- Carries a satellite receiver with compass out beyond the edge of a drone's deck, away from motor currents.
- Datum: the aircraft's centre; y runs sideways along the arm, on the deck's top face.
- Deck: 2 mm thick, ending at y = 147. M3 x 10 screws with nuts at y = 116 and 138.
- Mast foot: 22 mm across, 6 mm thick, tapped M3 at y = 175 and 189, screwed from below with M3 x 8.
- Mast and receiver weigh 44 g and stand 89 mm tall.
- The piece itself must not be magnetic.
- Outdoors; steady vibration from the rotors; 3 g landings.
- 200 a year.

Strength hardly matters here. At 3 g the receiver pulls 1.3 N, 35 mm beyond the deck's edge, which is 45 N mm. What matters is that the compass stands still, so the strip is wider and thicker than the stress asks.

It is 22 mm wide, the same as the mast's foot, and 3 mm thick. The bending stress is 1.4 MPa. Phenolic laminate is non-magnetic and light.

The 3 mm also suits the screws: 5 mm of thread enters the mast's foot, and 5 mm is left under the deck for the nuts.

The strip runs from y = 109 to 196, 7 mm beyond the outermost screws at both ends. It is routed flat, with 8 mm corners and four 3.4 mm holes in line.

CAD program (CadQuery, mm):

```python
"""Mast arm. In the aircraft's x and y."""

import cadquery as cq

CLEAR = {2: 2.4, 3: 3.4, 4: 4.5}
GNSS_Y = 182
MAST_ARM_W = 22
MAST_ARM_SCREWS = (116, 138)
MAST_SCREW_Y = 7
SHEET_T = 3
SIDES = (-1, 1)
MAST_ARM_HOLES = [(0, y) for y in MAST_ARM_SCREWS]
MAST_HOLES = [(0, GNSS_Y + s * MAST_SCREW_Y) for s in SIDES]

ends = (MAST_ARM_SCREWS[0] - 7, GNSS_Y + 14)
arm = (
    cq.Workplane("XY")
    .center(0, sum(ends) / 2)
    .rect(MAST_ARM_W, ends[1] - ends[0])
    .extrude(SHEET_T)
    .edges("|Z")
    .fillet(8)
)
holes = (
    cq.Workplane("XY")
    .pushPoints(MAST_ARM_HOLES + MAST_HOLES)
    .circle(CLEAR[3] / 2)
    .extrude(SHEET_T)
)

result = arm.cut(holes)
```
